- Joins a toy robot's two eyes and turns them 90° each time the head's button comes up. 100,000 a year.
- Datum: shaft's axis at mid-head; x left, mm.
- Eyes: from 7.1 to 32.9 either side. Square keyways, about 3.7 at the inner end, taper outward by 0.6° a side; they lie 45° from the expressions.
- Bearings: open slots 3.3 wide in 1.2 thick ribs at x=±34.1.
- Lifting hook: x=−4.5 to −1.5, behind the axis, reaching to 2.5 from it. It rises 8 a stroke, driven by a spring of 2 to 6 N.
- Rigid stop on the same slider: x=−1.5 to 1.5. At the top it stands 4.1 below the axis, its front face 1.7 before it, and must block further turning.
- Holding strip: x=2.8 to 6.6, flat, upright, 2.3 before the axis when free.

Three jobs share the 14 mm between the eyes, so they lie side by side: pins for the hook, a star for the stop, a cam for the strip.

Four pins, 2 mm across, stand on a 4.8 mm radius. The hook lifts one through a quarter turn in 2 × 4.8 × sin 45° = 6.8 mm, which leaves 1.2 mm of stroke to catch the next. The star is 2.4 mm thick and starts 1.1 mm beside the hook. Its lobes reach out about 6.2 mm, and the next one meets the stop if the eyes run on.

The cam has four small lobes, 6 mm over their flats. The strip lies on two of them, bent 0.7 mm, and so centres each expression.

Outside the cam and pins the shaft is a tapered square, 3.6 mm at the eyes' inner ends, and ends in 3 mm journals.

Everything narrows away from the star, whose own 2.4 mm edge is straight but short enough to release, so the mould opens along the axis without slides. Acetal suits the sliding pins and bearings.

The part in FreeCAD (millimetres):

```python
"""Eye shaft. Along x: between the eyes a four-lobed star, with a pin on each lobe at one side and a cam at the other."""

import math
import FreeCAD as App
import Part
from FreeCAD import Vector

RIGHT = -1  # left and right are the robot's own
LEFT = 1
RIB_DRAFT = 0.6
CRADLE_T = 1.4
EYE_X = 20
EYE_FLAT = 12.9
EYE_SEAM = 45  # the eyeballs' seams lie between the expressions, at the windows' rim
SHAFT_AF, SHAFT_CORNER, SHAFT_END_D, SHAFT_CORE_D = 3.6, 1, 3, 4.3
PIN_R, PIN_D, PIN_L, STAR_X, STAR_T = 4.8, 2, 4.6, -0.4, 2.4
STAR_LOBE = [(4, -4.8), (5.3, -3.3), (5.9, -2), (3.2, -2)]  # y, z from the shaft; the last two lie on the face that meets the plunger's stop
CAM_AF = 6
CAM_LOBE = 1.4


def cos(angle):
    return math.cos(math.radians(angle))


def sin(angle):
    return math.sin(math.radians(angle))


def tan(angle):
    return math.tan(math.radians(angle))


def polar(radius, angle):
    return radius * cos(angle), radius * sin(angle)


X, Y, Z = Vector(1, 0, 0), Vector(0, 1, 0), Vector(0, 0, 1)


def post(base, direction, d, length, angle=RIB_DRAFT):
    """A round post, d across at its base, that widens along the direction."""
    return Part.makeCone(d / 2, d / 2 + length * tan(angle), length, base, direction)


def rounded(angles, reach, r, z):
    """A closed outline at height z, with evenly spaced round corners centred at the given angles."""
    half = 180 / len(angles)
    arcs = [Part.makeCircle(r, Vector(*polar(reach, a), z), Z, a - half, a + half) for a in angles]
    edges = []
    for arc, following in zip(arcs, arcs[1:] + arcs[:1]):
        edges += [arc, Part.makeLine(arc.Vertexes[-1].Point, following.Vertexes[0].Point)]
    return Part.Wire(edges)


def drafted(side, x, angles, reach, r, length):
    """A rounded outline square to X, extruded from x towards the side and narrowing that way."""
    ends = [rounded(angles, reach, r, 0), rounded(angles, reach, r - length * tan(RIB_DRAFT), length)]
    solid = Part.makeLoft(ends, True, True)
    return solid.transformed(App.Placement(Vector(x, 0, 0), App.Rotation(Y, 90 * side)).toMatrix())


def all_round(teeth, phase=0):
    return [phase + k * 360 / teeth for k in range(teeth)]


inner = EYE_X - EYE_FLAT - 0.1
cam_x = STAR_X + STAR_T

corners = [App.Rotation(X, turn).multVec(Vector(STAR_X, y, z)) for turn in all_round(4) for y, z in STAR_LOBE]
star = Part.Face(Part.makePolygon(corners + corners[:1])).extrude(X * STAR_T)

parts = [post(Vector(STAR_X, *polar(PIN_R, turn)), X * RIGHT, PIN_D, PIN_L, -RIB_DRAFT) for turn in all_round(4, 45)]
parts.append(post(Vector(-inner, 0, 0), X, SHAFT_CORE_D, inner + STAR_X))
for turn in (45, -45):
    parts.append(drafted(LEFT, cam_x, all_round(2, turn), (CAM_AF - CAM_LOBE) / cos(45) / 2, CAM_LOBE / 2, inner - cam_x))
for side, root in ((RIGHT, inner), (LEFT, cam_x)):
    af = SHAFT_AF + 2 * (inner - root) * tan(RIB_DRAFT)
    reach = (af / 2 - SHAFT_CORNER) / cos(45)
    parts.append(drafted(side, side * root, all_round(4, 45 + EYE_SEAM), reach, SHAFT_CORNER, EYE_X + EYE_FLAT - root))
    parts.append(post(Vector(side * (EYE_X + EYE_FLAT), 0, 0), X * side, SHAFT_END_D, CRADLE_T + 1, -RIB_DRAFT))

result = star.multiFuse(parts).removeSplitter()
Part.show(result)
```
